One side of a solar tracker's yoke carries the servo that tilts the panel. Take the tilt axis as datum, x to the rear and y up. The servo's shaft lies on the axis; its body, 12 mm wide and 22.7 mm high, is centred 5.35 mm below and passes through the upright, and its ears bear on the inner face with M2 screws at y = 8.55 and -19.25. At the foot, two cross rails 2 mm thick stand with their inner faces at x = -10 and x = 6, from y = -91 to -76. Each has a slot 2.2 mm wide and 9.2 mm high, centred on y = -83.5. The panel's carrier swings round the axis at a radius of 20.5 mm, from in front to 30° past the top. A held panel loads the upright with 0.18 N m about the axis. Yearly need: 2,000, for indoor use.

Everything here lies in one plane, and the rails' slots take 2 mm sheet, so this is a single piece of laser-cut 2 mm plywood.

It is 20 mm wide. The 12.3 x 23 mm servo window leaves a flank of 3.85 mm on each side. If the full 0.18 N m passes there, the stress is 180 x 10 / 1,023 = 1.8 MPa, low for plywood. The crown is round and ends 13 mm above the axis, 7.5 mm inside the carrier's sweep.

Between the rails the foot narrows to 16 mm, with a 9 mm tenon into each. The front edge runs straight down, while at the rear a shoulder rests on top of the rail, so the weight does not hang on the tenons alone. The screw holes are 2.2 mm, with 1.3 mm of wood between each and the window.

The model, in FreeCAD:

```python
"""Servo upright."""

import FreeCAD as App
import Part
from FreeCAD import Vector

PLY = 2
LEAD_IN = 0.4  # on the corners of each tenon
M2_HOLE = 2.2
FOOT_H = 7
BASE_TOP = FOOT_H + PLY
PILLAR_H = 18
DECK_Z = BASE_TOP + PILLAR_H
SERVO_L, SERVO_W, SERVO_NOSE = 22.7, 12, 6
SERVO_HOLE_SPAN = 27.8
SERVO_PLAY = 0.3
SERVO_MID = SERVO_NOSE - SERVO_L / 2
SERVO_HOLES = [(0, SERVO_MID + s * SERVO_HOLE_SPAN / 2) for s in (-1, 1)]
SPLINE_TOP = 13
HORN_T = 1.5
HORN_TOP = SPLINE_TOP + HORN_T
DISC_Z = DECK_Z + HORN_TOP
RAIL_H = 15
RAIL_GAP = 16
RAIL_Z = DISC_Z + PLY
UPRIGHT_W = 20
UPRIGHT_TENON = 9
UPRIGHT_CROWN = 13  # above the tilt axis
TILT_Y = (UPRIGHT_W - RAIL_GAP) / 2
TILT_Z = 134.5


def tenon(width):
    """A tenon through one sheet, hanging from its shoulder on the x axis."""
    return [
        Vector(-width / 2, 0, 0),
        Vector(-width / 2, LEAD_IN - PLY, 0),
        Vector(LEAD_IN - width / 2, -PLY, 0),
        Vector(width / 2 - LEAD_IN, -PLY, 0),
        Vector(width / 2, LEAD_IN - PLY, 0),
        Vector(width / 2, 0, 0),
    ]


def upright_outline():
    """About the tilt axis: a round crown, a shoulder over the rear rail and a tenon into each rail."""
    height, tab = TILT_Z - RAIL_Z, tenon(UPRIGHT_TENON)
    half = UPRIGHT_W / 2
    crown_y = UPRIGHT_CROWN - half
    left, right = -TILT_Y - RAIL_GAP / 2, -TILT_Y + RAIL_GAP / 2
    tab_y = RAIL_H / 2 - height
    left_tab = App.Placement(Vector(left, tab_y, 0), App.Rotation(Vector(0, 0, 1), 270))
    right_tab = App.Placement(Vector(right, tab_y, 0), App.Rotation(Vector(0, 0, 1), 90))

    points = [Vector(-half, crown_y, 0)]
    points += [left_tab.multVec(p) for p in tab]
    points += [Vector(left, -height, 0), Vector(right, -height, 0)]
    points += [right_tab.multVec(p) for p in tab]
    points += [
        Vector(right, RAIL_H - height, 0),
        Vector(half, RAIL_H - height, 0),
        Vector(half, crown_y, 0),
    ]
    crown = Part.Arc(points[-1], Vector(0, UPRIGHT_CROWN, 0), points[0])
    return Part.Face(Part.Wire(Part.makePolygon(points).Edges + [crown.toShape()]))


upright = upright_outline().extrude(Vector(0, 0, PLY))

# servo window
window_w, window_l = SERVO_W + SERVO_PLAY, SERVO_L + SERVO_PLAY
window = Part.makeBox(
    window_w, window_l, PLY + 2, Vector(-window_w / 2, SERVO_MID - window_l / 2, -1)
)
holes = [Part.makeCylinder(M2_HOLE / 2, PLY + 2, Vector(x, y, -1)) for x, y in SERVO_HOLES]
upright = upright.cut([window] + holes)

result = upright
Part.show(result)
```
